Design the distance piece between a gearmotor and its wheel.

- It slides over the gear's 12 mm output shaft and turns with it.
- Measured from the gear's mounting face, a shaft collar 17 mm across ends at 4 mm, and the back of the aluminium wheel hub must sit at 20.5 mm.
- The hub's bore has a chamfer 13 mm wide at its mouth.
- An M5 screw in the shaft's end clamps hub, spacer and collar together with about 5 kN.
- Around it stands a fixed plate with a 28 mm bore, up to 15 mm from the mounting face.
- Dry indoor use; 100 a year.

The gap between collar and hub gives the length, 16.5 mm. Both ends must be square, or the clamped hub would wobble. The ring is therefore turned and reamed from bar, and its parted end is faced to length.

Free-cutting steel suits the lathe and is strong enough. With 16 mm outside and a 12.1 mm bore, the section is 86 mm², and 5 kN gives 58 MPa.

The outside stays within the 17 mm collar, so the whole ring bears on it, and 6 mm remain to the fixed plate. Against the hub, the ring from 13 to 16 mm carries the clamp force at about 73 MPa, which the aluminium takes. The bore's 0.1 mm of play lets the spacer slide on by hand. The ring is blackened against rust.

CAD program (CadQuery, mm):

```python
"""Bearing spacer. z = 0 is its end on the shaft's collar, 4 mm from the gear's mounting face; z points to the wheel hub."""

import cadquery as cq

TRACK = 330
TYRE_WIDTH = 32
DRIVE_X = 127
SHAFT_COLLAR = 4
SPACER_D = 16
SPACER_BORE = 12.1
RIM_FLANGE = (129, 1.5)
RIM_Z = TRACK / 2 - DRIVE_X - TYRE_WIDTH / 2
HUB_Z = RIM_Z - RIM_FLANGE[1]
SPACER = HUB_Z - SHAFT_COLLAR


def make_ring(outside, bore, height):
    return cq.Workplane("XY").circle(outside / 2).circle(bore / 2).extrude(height)


result = make_ring(SPACER_D, SPACER_BORE, SPACER)
```
